Gas leaves this diffusion pump sideways, driven by an oil vapour jet, and the part wanted is the horizontal passage from the pump body to a small condenser. Condensed oil must run back through it into the pump.

Take the pump's vertical axis as datum. The body has a 52.93 mm bore and a 57.15 mm outside. Its cross hole is 20 mm, with a 22 mm spot face 27.8 mm from the axis. The jet nozzle is 13 mm across and ends at 25 mm. It is lifted out upwards with its stack, so nothing may stand into the bore. The condenser is an upright pot, 25.4 mm outside and 23 mm inside, centred at 62.5 mm, with a 16 mm hole facing the pump, which cuts into the floor and ends at the pot's centre. Its floor is lowest at its centre, 5 mm below the passage's axis.

A 50 N sideways pull acts 155 mm above the passage's axis, over the condenser. Inside is vacuum at up to 280 °C. Make 1,500 a year.

Flow and drainage share one bore. It tapers from about 18 mm at the pump, wide enough to take gas in round the 13 mm nozzle, to 10 mm at the condenser. The taper's lower side falls about 8° towards the pump, so oil runs home. Only the last 8 mm, inside the pot, is level: oil spills from it into the taper and leaves a film behind. The neck reaches the pot's centre, where its bore meets the lowest point of the floor.

The arm is turned from 304L and brazed at both ends, with 0.05 mm a side. A 19.9 mm spigot enters the wall and a 21.9 mm collar stops on the spot face. Before brazing, the inner end is milled to the body's 52.93 mm bore, and a jig then holds it in line with that bore, so it lies flush and the jets can pass.

The pull gives 50 × 155 = 7,750 N·mm. The weakest section is where the 15.9 mm neck begins, with a bore of about 11.8 mm: 7,750 / 275 = 28 MPa, which is low for 304L.

The model, in CadQuery:

```python
"""Side arm, turned about Z. The pump's vertical axis lies along X, through the origin."""

import cadquery as cq

SLIP = 0.1
BODY_BORE = 52.93
FORE_X = 62.5
ARM_D = 22
ARM_SHOULDER = 48
ARM_NECK = 16
ARM_ROOT, ARM_MOUTH, FORE_BORE = 24, 18.5, 10
ARM_SPIGOT, ARM_SEAT = 20, 27.8  # its shoulder stands on a spot face

ARM_OUT = [((ARM_SPIGOT - SLIP) / 2, ARM_ROOT), ((ARM_SPIGOT - SLIP) / 2, ARM_SEAT), ((ARM_D - SLIP) / 2, ARM_SEAT),
           ((ARM_D - SLIP) / 2, ARM_SHOULDER - 3), (ARM_D / 2 - 1.5, ARM_SHOULDER), ((ARM_NECK - SLIP) / 2, ARM_SHOULDER),
           ((ARM_NECK - SLIP) / 2, FORE_X)]
ARM_IN = [(ARM_MOUTH / 2, ARM_ROOT), (FORE_BORE / 2, FORE_X - 8), (FORE_BORE / 2, FORE_X)]

arm = (
    cq.Workplane("XZ")
    .polyline(ARM_OUT + ARM_IN[::-1])
    .close()
    .revolve(360, (0, 0, 0), (0, 1, 0))
    .cut(cq.Workplane("YZ").circle(BODY_BORE / 2).extrude(ARM_D, both=True))  # coped flush with the body's bore
)

result = arm
```
